- The handle that a seated helmsman feels for beside his seat and swings to free the seat's slide.
- It sits on the leg of a steel rod. Datum: the rod's turning axis, distances down the leg.
- Leg: 6 mm round wire, straight from 9 mm down, changing shape between 71 and 78 mm to a flat 11.8 × 2.4 mm end, which stops at 90 mm. The flat's wide side lies along the turning axis.
- The hand pushes square to that wide side: 13 N in normal use, 60 N at the stop.
- It must be found and gripped between thumb and fingers without looking, and must never come off.
- Wet hands, sun, salt spray.
- We need 12,000 a year.

Thumb and fingers need a broad face square to the push, and the flattened wire already lies that way. The paddle is moulded in black polypropylene over the leg. The plastic closes round the flat end, so it can't slide off or turn, and there is nothing to glue. Polypropylene takes up hardly any water.

A round spine, 11 mm in diameter, covers the wire with 2.5 mm of plastic from 26 mm down. A blade 4.5 mm thick widens on both sides of it and covers the edges of the flat end, which is wider than the spine.

Below the wire's end, from 92 to 116 mm, is the grip pad: 29 mm wide and 8 mm thick. Each face has a shallow hollow for thumb or finger, which also leaves a 3 mm web instead of a thick lump that would sink. The steel ends close to the pad, so the 60 N bends plastic alone over only a short arm: 14 mm from the pad's middle to the wire's end.

A rounded cross rib, 34 mm wide, separates blade and pad.

CAD program (CadQuery, mm):

```python
"""Paddle."""

import math

import cadquery as cq

WALL = 3
ROD_D = 6
LEG_L = 90
SPADE_L = 12
PADDLE_TOP, PADDLE_RING, PADDLE_END, PADDLE_W, PADDLE_T, PAD_T, SPINE_R = 26, 92, 116, 29, 4.5, 8, 5.5
BLADE_SHOULDER, BLADE_W = 40, 26
PAD_R = 10
HOLLOW_INSET, HOLLOW_DRAFT = 3.8, 20


def make_leg():
    """The rod's leg, down Z. The paddle holds on a spade end."""
    neck = SPADE_L + 1.2 * ROD_D - LEG_L
    round_end = cq.Sketch().rect(ROD_D + 0.04, ROD_D + 0.04).vertices().fillet(ROD_D / 2).reset()
    spade = cq.Sketch().rect(1.96 * ROD_D, 0.4 * ROD_D).vertices().fillet(0.05).reset()
    transition = (
        cq.Workplane("XY", origin=(0, 0, neck))
        .placeSketch(round_end, spade.moved(cq.Location(cq.Vector(0, 0, -1.2 * ROD_D))))
        .loft()
    )
    blade_end = cq.Workplane("XY", origin=(0, 0, SPADE_L - LEG_L)).placeSketch(spade).extrude(-SPADE_L)
    return (
        cq.Workplane("XY", origin=(0, 0, neck))
        .circle(ROD_D / 2)
        .extrude(-neck)
        .union(transition)
        .union(blade_end)
    )


def make_hollow():
    """A hollow for thumb and finger, on the +Y side, with walls that lean out."""
    x, z = PADDLE_W / 2 - PAD_R, PAD_R - PADDLE_END  # centre of the rounded corner
    floor, top = WALL / 2, WALL / 2 + PAD_T / 2
    r_floor = PAD_R - HOLLOW_INSET
    r_top = r_floor + PAD_T / 2 * math.tan(math.radians(HOLLOW_DRAFT))
    section = [(floor, 0), (floor, -r_floor), (top, -r_top), (top, 0)]

    corner = (
        cq.Workplane("YZ", origin=(-x, 0, z))
        .polyline(section)
        .close()
        .revolve(90, (0, 0, 0), (1, 0, 0))
    )
    middle = (
        cq.Workplane("XY", origin=(0, 0, z))
        .polyline([(-x - r_floor, floor), (x + r_floor, floor), (x + r_top, top), (-x - r_top, top)])
        .close()
        .extrude(2 * PAD_R)
    )
    return (
        cq.Workplane("YZ", origin=(-x, 0, z))
        .polyline(section)
        .close()
        .extrude(2 * x)
        .union(corner)
        .union(corner.mirror("YZ"))
        .union(middle)
    )


above_ring = cq.Workplane("XY", origin=(0, 0, -PADDLE_RING)).box(100, 100, 100, centered=(True, True, False))

blade = (
    cq.Workplane("XZ")
    .polyline([
        (-PADDLE_W / 2, -PADDLE_END),
        (PADDLE_W / 2, -PADDLE_END),
        (BLADE_W / 2, -BLADE_SHOULDER),
        (0, -PADDLE_TOP),
        (-BLADE_W / 2, -BLADE_SHOULDER),
    ])
    .close()
    .extrude(PADDLE_T / 2, both=True)
    .edges("|Y").edges(">>Z[-2]").fillet(20)
    .edges("|Y").edges(">Z").fillet(SPINE_R)
    .faces("|Y").edges().fillet(2)
    .intersect(above_ring)
)

hollow = make_hollow()
pad = (
    cq.Workplane("XY", origin=(0, 0, -PADDLE_RING))
    .box(PADDLE_W, PAD_T, 2 * (PADDLE_END - PADDLE_RING))
    .edges("|Y").fillet(PAD_R)
    .faces("|Y").edges().fillet(2)
    .cut(hollow)
    .cut(hollow.mirror("XZ"))
    .cut(above_ring)
)

spine = (
    cq.Workplane("XY", origin=(0, 0, -PADDLE_RING))
    .circle(SPINE_R)
    .extrude(PADDLE_RING - PADDLE_TOP)
    .faces(">Z").edges().fillet(1)
)

paddle = (
    cq.Workplane("XY", origin=(0, 0, -PADDLE_RING))
    .slot2D(PADDLE_W + 5, 2 * SPINE_R + 2)
    .extrude(2, both=True)
    .faces("|Z").edges().fillet(1.8)
    .union(spine)
    .union(blade)
    .union(pad)
    .cut(make_leg())
)

result = paddle
```
